- The thumb's blade in a pair of sewing scissors. It swings on the pivot while its partner stays with the fingers.
- Datum: pivot axis, mid-thickness, tip toward +x, edge toward −y, inner face down; mm.
- Partner's edge, closed: through (15, 8.5), (61, 6) and (108, 0.6). Both edges must have crossed along their whole length.
- Post: 5.95 diameter. Running play 0.02 to 0.08.
- A thrust washer, 11 across, rubs on the outer face.
- A plastic stop on the other half has a flat face centred at (−30.4, −4.3), on a line that rises 29 degrees toward +x. The closed blade rests there with up to 440 N.
- The thumb's handle, 8.4 thick, starts behind the line from (−23, −13) to (−36, −5) and takes the blade's end as far as x −62, y −33. It needs 2 of cover on each face.
- The thumb presses with 150 N toward +y at x −75.
- 300,000 a year, used with damp hands.

Damp hands and a lasting edge point to 420 stainless, blanked, hardened and ground to 2.3 mm.

The pivot hole is plain and round, ground to 6 mm after hardening, which gives 0.05 mm of play on the post. The steel is about 19 mm wide there, so the washer bears fully.

Behind the pivot the back of the blade is one straight from (−5.5, 9.5) to (−37, −8). It comes to rest on the stop, and the tips have then crossed by 1.2 mm. This straight leaves a neck 9 mm wide just ahead of the handle. With 150 N acting 48 mm behind it, the stress is 150 × 48/(2.3 × 9²/6) ≈ 230 MPa, low for hardened steel.

The tang flares into a fork with a 3.5 mm hole, so moulded plastic locks round it. Toward the tip the blade tapers to a slim point. It carries a 7 mm bevel at 11 degrees and a 60 degree edge.

A flat blade would have nothing to keep the two edges pressed together where they cross, and would fold cloth instead of cutting it. So the blade is bowed in one even arc from x 8, clear of the washer, to the tip, and the free tip stands 0.4 mm toward the partner (−z). Both bevels are ground straight along the chord of this arc. Halfway, the chord lies 0.1 mm off the arc, which takes 0.06 mm off the edge and widens the 7 mm bevel by 0.5 mm.

The model, in FreeCAD:

```python
"""Thumb blade."""

import math
import FreeCAD as App
import Part
from FreeCAD import Vector

BLADE_L, BLADE_T = 108, 2.3
BOW, BOW_FROM = 0.4, 8  # the free blade is one even arc from BOW_FROM to its tip, which stands BOW toward the partner
HEEL, BELLY, TIP, BELLY_R = (15, 8.5), (61, 6), (BLADE_L, 0.6), 500  # the convex cutting edge; closed, the tips have crossed by twice their y
EDGE_ANGLE, EDGE_STOCK, HEEL_R = 60, 0.3, 2
BEVEL_W, BEVEL_ANGLE, BEVEL_FROM, RUN_OUT_R = 7, 11, 23, 6
BEVELS = [(HEEL[0], HEEL_R, 0, EDGE_ANGLE),
          (BEVEL_FROM, RUN_OUT_R, BLADE_T - BEVEL_W * math.tan(math.radians(BEVEL_ANGLE)), BEVEL_ANGLE)]
THUMB_HIP, THUMB_NECK = (-5.5, 9.5), (-37, -8)  # ends of the straight that meets the stop lug
THUMB_TANG = [(-58.5, -13.7, 1.5), (-58.5, -17, 1.5), (-42, -17, 4.5), (-50.5, -27.5, 1.5), (-48, -29.5, 1.5)]  # flared and forked
THUMB_BLANK = [(-25.5, -11, 15), (BELLY[0], -BELLY[1] - EDGE_STOCK, BELLY_R), (BLADE_L, -TIP[1] - EDGE_STOCK, 0.6), (BLADE_L, 1.3, 1),
               (92, 4.3, 60), (17, 9.5, 400), (*THUMB_HIP, 4), (*THUMB_NECK, 5), *THUMB_TANG]
TANG_HOLE_D = 3.5
THUMB_TANG_HOLE = (-38.5, -14.5)
PIVOT_D = 6


def corner_arc(before, corner, after, radius):
    """The start, middle and end of the arc that rounds a corner."""
    back = (before - corner).normalize()
    ahead = (after - corner).normalize()
    half = back.getAngle(ahead) / 2
    reach = radius / math.tan(half)
    middle = corner + (back + ahead).normalize() * (radius / math.sin(half) - radius)
    return corner + back * reach, middle, corner + ahead * reach


def wire_through(point, arcs):
    """A wire that starts at a point and runs through the arcs, with a straight line up to each."""
    edges = []
    for start, middle, end in arcs:
        edges.append(Part.LineSegment(point, start).toShape())
        edges.append(Part.Arc(start, middle, end).toShape())
        point = end
    return Part.Wire(edges)


def wheel_path(start, run_out):
    """The line that the grinding wheel follows: in past the tip, along the edge, and out on an arc that begins at x = start."""
    heel, belly, tip = [Vector(x, -y, -BLADE_T / 2) for x, y in (HEEL, BELLY, TIP)]
    first = heel + (belly - heel) * ((start - heel.x) / (belly.x - heel.x))
    along = (heel - belly).normalize()
    corner = first + along * run_out
    away = corner + Vector(-along.y, along.x, 0) * run_out
    past_tip = tip + (tip - belly).normalize() * run_out

    return wire_through(past_tip, [corner_arc(past_tip, belly, first, BELLY_R),
                                   corner_arc(first, corner, away, run_out)])


def bowed_plate():
    """A plate as thick as the blade, flat up to x = BOW_FROM and then one even arc through the tip and on past it."""
    half, end = BLADE_T / 2, 2 * BLADE_L - BOW_FROM  # twice as far along as the tip, the arc has dropped four times as much
    back_low, back_high = Vector(-BLADE_L, BLADE_L, -half), Vector(-BLADE_L, BLADE_L, half)
    bow_low, bow_high = Vector(BOW_FROM, BLADE_L, -half), Vector(BOW_FROM, BLADE_L, half)
    tip_low, tip_high = Vector(BLADE_L, BLADE_L, -half - BOW), Vector(BLADE_L, BLADE_L, half - BOW)
    end_low, end_high = Vector(end, BLADE_L, -half - 4 * BOW), Vector(end, BLADE_L, half - 4 * BOW)
    profile = Part.Wire([
        Part.LineSegment(back_low, bow_low).toShape(),
        Part.Arc(bow_low, tip_low, end_low).toShape(),
        Part.LineSegment(end_low, end_high).toShape(),
        Part.Arc(end_high, tip_high, bow_high).toShape(),
        Part.LineSegment(bow_high, back_high).toShape(),
        Part.LineSegment(back_high, back_low).toShape(),
    ])
    return Part.Face(profile).extrude(Vector(0, -2 * BLADE_L, 0))


def make_thumb_blade():
    """The blade has its edge to -y and its inner face down."""
    corners = [Vector(x, y, -BLADE_T) for x, y, radius in THUMB_BLANK]
    arcs = [corner_arc(corners[i - 1], corners[i], corners[(i + 1) % len(corners)], THUMB_BLANK[i][2])
            for i in range(len(corners))]
    outline = wire_through(arcs[-1][-1], arcs)
    blank = Part.Face(outline).extrude(Vector(0, 0, 2 * BLADE_T))  # leaves room for the bow
    tang_hole = Part.makeCylinder(TANG_HOLE_D / 2, 2 * BLADE_T, Vector(*THUMB_TANG_HOLE, -BLADE_T))
    pivot_hole = Part.makeCylinder(PIVOT_D / 2, 2 * BLADE_T, Vector(0, 0, -BLADE_T))
    steel = blank.common(bowed_plate()).cut(tang_hole).cut(pivot_hole)

    along_tip = Vector(TIP[0] - BELLY[0], BELLY[1] - TIP[1], 0).normalize()
    inward = Vector(-along_tip.y, along_tip.x, 0)
    for start, run_out, height, angle in BEVELS:
        path, slope = wheel_path(start, run_out), math.tan(math.radians(angle))
        end = max((v.Point for v in path.Vertexes), key=lambda p: p.x)
        reach = (BLADE_T - height) / slope + 1
        points = [end + inward * across + Vector(0, 0, up)
                  for across, up in ((-1, height - slope), (reach, height + reach * slope), (-1, height + reach * slope))]
        profile = Part.makePolygon(points + points[:1])
        ground = path.makePipeShell([profile], True, False, 1)
        tilt = math.degrees(math.atan(BOW / (BLADE_L - BOW_FROM)))  # the wheel follows the chord of the bow
        steel = steel.cut(ground.rotated(Vector(BOW_FROM, 0, -BLADE_T / 2), Vector(0, 1, 0), tilt))
    return steel


result = make_thumb_blade()
Part.show(result)
```
